The upper end of a hand-held wand is an open aluminium tube, 10 mm outside and 8 mm inside, that needs a permanent, smooth closure. The closure rests against the user's hand, carries no load beyond a light touch, may lengthen the wand by 2 mm at most and should add next to no weight, since motors hold the wand up. Fifty wands a year are built, each with one closure.

A small plug does this: a disc 10 mm across and 1 mm thick that covers the tube's end, and a 7.9 mm peg that goes 4 mm into it. The peg leaves 0.05 mm all round for glue. That play would let the peg tilt by about 1.5 degrees, so the disc is pressed flat on the tube's end, which keeps it square while the glue cures.

The disc's rim has a 0.3 mm chamfer, so the hand meets no sharp edge. A chamfer on the peg's tip helps it into the bore.

I turn it from aluminium 6061-T6 bar and part it off, then face the top. It matches the tube's colour and weighs less than 1 g. A moulded plug would need a tool that 50 pieces a year can't repay.

The model, in build123d:

```python
"""Handle cap."""

from build123d import *

ROD_D = 10
LEAD_IN = 0.3
HANDLE_BORE = 8
HANDLE_CAP = 1
CAP_PEG_L = 4


def section(points):
    """Half the section of a turned piece about z, from (diameter, z) corners."""
    with BuildSketch(Plane.XZ) as half:
        Polygon(*[(d / 2, z) for d, z in points], align=None)
    return half.sketch


PEG_D = HANDLE_BORE - 0.1
CAP_OUTSIDE = [(PEG_D - 2 * LEAD_IN, -CAP_PEG_L), (PEG_D, LEAD_IN - CAP_PEG_L), (PEG_D, 0), (ROD_D, 0), (ROD_D, HANDLE_CAP - LEAD_IN), (ROD_D - 2 * LEAD_IN, HANDLE_CAP)]

half = section([(0, -CAP_PEG_L), *CAP_OUTSIDE, (0, HANDLE_CAP)])
with BuildPart() as cap:
    revolve(half, Axis.Z)

result = cap.part
```
